- Spacer for a screw that holds a plastic tail to a robot's thin metal hull. The screw must stay tight although the plastic creeps, and no water may pass.
- Datum: a flat seat on the hull, 6 mm across, with a 3.2 mm hole.
- Screw: M3 cap screw, head 5.5 mm, with its own O-ring under the head; tightened to 0.6 N m.
- Tail: its back stands 3.7 mm above the seat, with a 6 mm hole. It is to be squeezed by 0.1 mm.
- O-ring for the hull joint: 3 mm bore, 0.8 mm cord.
- Outdoors, immersed at times, with hard knocks on the tail.
- Two per robot: 2,000 a year.

Screw force must go metal to metal, so the sleeve stands on the hull and the screw's head on the sleeve. At 0.6 N m an M3 screw pulls about 0.6 / (0.2 × 0.003) = 1 kN.

A flange 8.5 mm across and 0.8 mm thick holds the tail. Its underside is 3.6 mm above the seat, which gives the 0.1 mm squeeze and then stops. Total length is 4.4 mm. The 5.9 mm body slips into the tail's hole.

Water has two ways in. The screw's own ring closes the bore at the top. At the foot, a recess 4.9 mm across and 0.65 mm deep holds the 0.8 mm cord, squeezed by 0.15 mm against the hull. The rim left round it is 0.4 mm wide and carries 1 kN over 6.7 mm², or 150 MPa.

That rules out plastic. 303 stainless turns cleanly at this size and stands the wet; it is blackened.

The model, in CadQuery:

```python
"""Tail sleeve. Takes the screw's force, at 0.6 N m, past the urethane to the shell, and seals the hole there with the O-ring in its foot."""

import cadquery as cq

LEAD_IN = 0.3
SPOT_R = 18.8
CLOSE = {2: 2.2, 2.5: 2.7, 3: 3.2, 6: 6.3}
SADDLE_BACK = 22.5
SADDLE_SQUEEZE = 0.1
SLEEVE_D = 5.9
SLEEVE_FLANGE_D = 8.5
SLEEVE_FLANGE_T = 0.8
TAIL_GLAND_D = 4.9
TAIL_GLAND_DEPTH = 0.65


def turned(points):
    """A solid of revolution about Z from (r, z) corners."""
    return cq.Workplane("XZ").polyline(points).close().revolve(360, (0, 0), (0, 1))


SLEEVE_L = SADDLE_BACK - SADDLE_SQUEEZE - SPOT_R + SLEEVE_FLANGE_T

bore, body, flange, under = CLOSE[3] / 2, SLEEVE_D / 2, SLEEVE_FLANGE_D / 2, SLEEVE_L - SLEEVE_FLANGE_T

result = turned([
    (bore, TAIL_GLAND_DEPTH),
    (TAIL_GLAND_D / 2, TAIL_GLAND_DEPTH),
    (TAIL_GLAND_D / 2, 0),
    (body - 0.1, 0),
    (body, LEAD_IN),
    (body, under),
    (flange, under),
    (flange, SLEEVE_L),
    (bore, SLEEVE_L),
])
```
